The rear of a drone's battery case is shut by a removable 3 mm gate. On the right side, something must hold the gate's end to the case's 2 mm laminate side plate. Datum: the side plate's inner face at its rear edge, at the level of the case's underside.

- Gate: lies against the rear edge. It has a 4.5 mm hole for an M4 x 10 thumb screw, 7 mm inboard and 19 mm up, and a 3.4 mm hole for a 3 x 12 mm dowel 10 mm above that. The gate hangs on the dowel while the screw is started.
- Side plate: two 3.4 mm holes 19 mm ahead of the rear edge, 19 and 29 mm up, for M3 x 8 screws.
- A bent flange covers the plate's inside up to 14 mm.
- The battery passes 13 mm inboard.
- Load: 62 N rearward, half of a 4.2 kg battery at 3 g.
- The gate is opened several times a day. 60 a year.

Daily use of the thumb screw asks for a proper metal thread, and laminate 2 mm thick can't give one. A small block of 6061 can, sawn from bar and drilled.

It is 24 mm long, 12 mm wide and 20 mm high. The width leaves 1 mm to the passing battery. The block stands on top of the flange, from 14 mm up, so it lies flat on the side plate.

The M4 thread is 9.5 mm deep, more than the 7 mm of screw left behind the gate. Above it a 2.97 mm hole grips the dowel for 6 mm, and the other 6 mm stands out to carry the gate. The two M3 threads from the side are 19 mm forward. The M4 drilling stops 12 mm in, so the crossing holes keep more than 4 mm apart.

The rear load of 62 N acts at the height of the lower M3 screw, which takes nearly all of it into the plate. That is little for an M3 screw.

The part in FreeCAD (millimetres):

```python
"""Right gate post, drawn where it stands on the drone: +x is forward, +y inboard, +z up.

The brief's datum is at (-97, -83, 352).
"""

from math import radians, tan
import FreeCAD as App
import Part
from FreeCAD import Vector

FORE = Vector(1, 0, 0)
POINT = tan(radians(20))  # slope of a 140 degree drill point
CASE_Z = 352
CASE_HALF = 83
CASE_REAR = -97
CASE_FLANGE = 14
GATE_POST = (24, 12, 20)
GATE_POST_Z = CASE_Z + CASE_FLANGE
GATE_SCREW = (76, 371)
GATE_PEG, PEG_HOLE, PEG_DEPTH = (76, 381), 2.97, 6  # the gate hangs on this peg, and on a like one at its left end, while its screws are started
POST_SCREWS = [(CASE_REAR + 19, GATE_POST_Z + z) for z in (5, 15)]
GATE_TAP = (9.5, 12)


def block(xs, ys, zs):
    size = [abs(b - a) for a, b in (xs, ys, zs)]
    return Part.makeBox(*size, Vector(min(xs), min(ys), min(zs)))


def hole(shape, at, way, d, depth, point=False):
    shape = shape.cut(Part.makeCylinder(d / 2, depth, at, way))
    if point:
        shape = shape.cut(Part.makeCone(d / 2, 0, d / 2 * POINT, at + way * depth, way))
    return shape


def tapped(shape, at, way, d, thread, drilled):
    shape = hole(shape, at, way, d, thread)
    return hole(shape, at, way, {3: 2.5, 4: 3.3, 5: 4.2}[d], drilled, point=True)


side = -1

length, w, h = GATE_POST
p = block((CASE_REAR, CASE_REAR + length), (side * (CASE_HALF - w), side * CASE_HALF), (GATE_POST_Z, GATE_POST_Z + h))
p = tapped(p, Vector(CASE_REAR, side * GATE_SCREW[0], GATE_SCREW[1]), FORE, 4, *GATE_TAP)
p = hole(p, Vector(CASE_REAR, side * GATE_PEG[0], GATE_PEG[1]), FORE, PEG_HOLE, PEG_DEPTH + 1, point=True)
for x, z in POST_SCREWS:
    p = hole(p, Vector(x, side * CASE_HALF, z), Vector(0, -side, 0), 3, w)

result = p
Part.show(result)
```
